Each side of a tracked robot's hull has an 84 mm round hand hole for service, and this part closes it against mud and hose water. It is held by four M4 screws, equally spaced on a 98 mm circle about the hole's centre, and presses on a foam seal that is 1.5 mm thick when free and 1 mm when squeezed. Track parts move past outside, so everything, screw heads included, must stay within 15 mm of the hull's side and within a 120 mm circle; the robots are made at 12 a year, with two of these on each.

A flat disc is enough, since the only load is the foam's squeeze. I laser-cut it from 2 mm 5052 sheet, 110 mm across. That leaves 3.75 mm of metal outside the 4.5 mm screw holes and a sealing band 13 mm wide round the hand hole.

The screws are 69 mm apart in a straight line, a short span for a 2 mm plate on soft foam. With the seal at 1 mm the plate's outside lies 3 mm from the hull, so button heads stay far inside the 15 mm. All four holes are alike, so the disc goes on in any of four positions and either way round.

CAD program (CadQuery, mm):

```python
"""Side cover."""

import math
import cadquery as cq


def polar(r, angle, at=(0, 0)):
    return (at[0] + r * math.cos(math.radians(angle)), at[1] + r * math.sin(math.radians(angle)))


def circle_of(count, pcd, start=0, at=(0, 0)):
    return [polar(pcd / 2, start + 360 * k / count, at) for k in range(count)]


CLEARANCE = {3: 3.4, 4: 4.5, 5: 5.5, 6: 6.6, 8: 9, 10: 11, 12: 13.5}
SIDE_COVER_SCREWS = circle_of(4, 98, 45)

t = 2

result = (
    cq.Workplane("XY")
    .circle(110 / 2)
    .extrude(t)
    .faces(">Z")
    .workplane(origin=(0, 0, t))
    .pushPoints(SIDE_COVER_SCREWS)
    .hole(CLEARANCE[4])
)
```
